Four of these stand between a quadcopter's frame plate and a floating camera deck, to keep rotor shake of about 240 to 320 Hz out of the picture. Together they carry just under 200 g.

Heights are from the frame plate's top, on the damper's axis. The deck is 2 mm thick, lies from 6.7 to 8.7 mm, and has a 7.2 mm hole. A metal pin, 3.4 mm thick, stands in the middle. Its 5.2 mm collar presses down to 0.8 mm above the plate and is there to hold the damper. Its 8.8 mm head begins at 10.5 mm.

The deck must float 1 mm sideways and upward before it meets the pin. The damper has to be pushed into the deck by hand and must hold when the craft drops away. Expect outdoor use and 24,000 pieces a year.

A resting load of about 0.5 N each is too small to soften a solid rubber block, so the damper is a hollow ball. Natural rubber is compression moulded round a core pin, with the halves parting through the axis. Outdoors, ozone and sunlight crack it unprotected, so the compound must contain carbon black and an antiozonant.

The ball swells from 8.4 mm at the foot to 10.2 mm at mid-height, with a wall of about 1.2 mm there. Above it, a 7.2 mm neck fills the deck's hole between the ball's shoulder and a lip 8.8 mm wide and 0.8 mm thick. The lip folds to pass the hole. It ends at 9.5 mm, 1 mm under the pin's head.

The 5.4 mm bore leaves 1 mm round the stem and just lets the collar through. At the bottom a 1 mm sole closes in on the stem. The collar squeezes it by 0.2 mm, which holds the damper in lift too.

The model, in build123d:

```python
"""Damper."""

from build123d import *

PLATE_TOP = 33
CARRIER_Z, CARRIER_T = 39.7, 2
DAMPER_D, DAMPER_FOOT, DAMPER_LIP, DAMPER_LIP_T = 10.2, 8.4, 8.8, 0.8
DAMPER_NECK, DAMPER_WALL, DAMPER_SOLE = 7.2, 1.2, 1  # a hollow ball of 40 Shore A, which touches the pin with its sole alone
DAMPER_H = CARRIER_Z + CARRIER_T + DAMPER_LIP_T - PLATE_TOP
FLOAT = 1  # air round the pin's stem and under its head, which are only stops; the pin's collar holds the sole
CAP_STEM = 3.4
DAMPER_BORE = CAP_STEM + 2 * FLOAT

seat, lip, bore, stem = CARRIER_Z - PLATE_TOP, DAMPER_H - DAMPER_LIP_T, DAMPER_BORE / 2, CAP_STEM / 2
with BuildPart() as damper:
    with BuildSketch(Plane.XZ):
        with BuildLine():
            ThreePointArc((DAMPER_FOOT / 2, 0), (DAMPER_D / 2, seat / 2), (DAMPER_LIP / 2, seat))
            Polyline((DAMPER_LIP / 2, seat), (DAMPER_NECK / 2, seat), (DAMPER_NECK / 2, lip), (DAMPER_LIP / 2, lip), (DAMPER_LIP / 2, DAMPER_H), (bore, DAMPER_H), (bore, seat - 0.6))
            ThreePointArc((bore, seat - 0.6), (DAMPER_D / 2 - DAMPER_WALL, seat / 2), (bore + 0.4, DAMPER_SOLE))
            Polyline((bore + 0.4, DAMPER_SOLE), (stem, DAMPER_SOLE), (stem, 0), (DAMPER_FOOT / 2, 0))
        make_face()
    revolve(axis=Axis.Z)

result = damper.part
```
